This is the outer half of a drone's folding arm. It carries a motor with its propeller, and its wires run inside. Positions are measured from its inner end.

- Inner end: stands on the floor of a hinge socket, 40.2 mm bore and 40 mm deep, with 4.1 mm cross holes on both sides at 26 mm.
- Motor axis at 650 mm. The motor's clamp is made for a 40 mm tube and ends at 698 mm, where a lamp closes the arm. The clamp has a 4.1 mm hole at 603 mm, in its left side as seen from the inner end.
- Speed controller on top: its wire spout, 23.6 mm outside, enters at 513 mm.
- Load: 190 N upward at the motor axis. The arm may bend by 15 mm at most.
- Rain, and air to 35 °C.
- As light as these allow; 120 a year.

The clamp and socket call for a 40 mm tube, and the lamp sets its end at 698 mm. That leaves alloy and wall to choose. Drawn 7075-T6 with a 2 mm wall weighs about 465 g.

At the socket's mouth the moment is 190 N x 0.61 m = 116 N m. The section modulus is 2,161 mm³, so the stress is 54 MPa, a small part of what the alloy yields at. This tube's bending lifts the motor end by about 5 mm.

The arm's inner half bends too, and it sets the wall here. That half is a 40 mm tube of the same alloy with a 1.5 mm wall, bare from 754 to 972 mm inboard of the motor axis. It adds 190 N x (972³ - 754³) mm³ / (3 x 71,700 MPa x 33,670 mm⁴) = 13 mm. With a 1 mm wall this tube would add 9 mm, and the arm would bend by about 22 mm, 7 mm too much. So this tube has a 2 mm wall, and the inner tube's designer is asked for a 3 mm one. They then bend by 5 + 7 = 12 mm, which leaves 3 mm for the hinge. With the inner wall still at 1.5 mm the arm bends by 5 + 13 = 18 mm and misses its limit by 3 mm, so the two must change together. The lamp's designer is asked for a 35.6 mm spigot, to suit this tube's 36 mm bore.

The 24 mm wire hole on top takes a fifth of the wall away. It lies only 137 mm from the motor, where the moment is 26 N m, so the remaining section sees about 24 MPa before the rise at the hole's edge.

The three 4.1 mm rivet holes are in the sides, where upward bending gives least stress. The tube is sawn, drilled in a jig and anodised. The hinge joint is bonded and riveted and the motor's is clamped and riveted, as welding would soften this alloy.

The part in FreeCAD (millimetres):

```python
"""Long outer tube."""

import FreeCAD as App
import Part
from FreeCAD import Vector

ARMS = 6
ROTOR_R = 1250
SIDE_ARMS = (0, 3)
RIVET_HOLE = 4.1
FRAME_SIDE, FRAME_CORNER = 278, 332  # from the middle to the side faces and to the slanted ones
ROOT_FACE = [FRAME_SIDE if k in SIDE_ARMS else FRAME_CORNER for k in range(ARMS)]
TUBE_D = 40
OUTER_WALL = 2  # with 1 the arm would bend too far
FOLD_OUT = 302  # from the frame's face to the fold
FOLD_R = [face + FOLD_OUT for face in ROOT_FACE]
SOCKET_FLOOR = 20
TONGUE_RIVET_X = 46
MOUNT_IN = 60
MOUNT_OUT = 48
MOUNT_RIVET_X = -47
ESC_LENGTH = 112
ESC_X = -MOUNT_IN - 3 - ESC_LENGTH / 2
WIRE_HOLE_X = -18
WIRE_HOLE_D = 24


def tube(outside, wall, length, holes=()):
    """A tube along x from 0; holes are (x, way, diameter) through one wall."""
    along = Vector(1, 0, 0)
    part = Part.makeCylinder(outside / 2, length, Vector(0, 0, 0), along)
    part = part.cut(Part.makeCylinder(outside / 2 - wall, length, Vector(0, 0, 0), along))
    for x, way, diameter in holes:
        part = part.cut(Part.makeCylinder(diameter / 2, outside, Vector(x, 0, 0), Vector(*way)))
    return part.removeSplitter()


BOTH_SIDES = ((0, 1, 0), (0, -1, 0))


def outer_tube_length(arm):
    return ROTOR_R + MOUNT_OUT - FOLD_R[arm] - SOCKET_FLOOR


def outer_tube_holes(arm):
    motor = outer_tube_length(arm) - MOUNT_OUT
    return [(TONGUE_RIVET_X - SOCKET_FLOOR, way, RIVET_HOLE) for way in BOTH_SIDES] + [
        (motor + MOUNT_RIVET_X, (0, 1, 0), RIVET_HOLE), (motor + ESC_X + WIRE_HOLE_X, (0, 0, 1), WIRE_HOLE_D)]


def make_long_outer_tube():
    return tube(TUBE_D, OUTER_WALL, outer_tube_length(SIDE_ARMS[0]), outer_tube_holes(SIDE_ARMS[0]))


result = make_long_outer_tube()
Part.show(result)
```
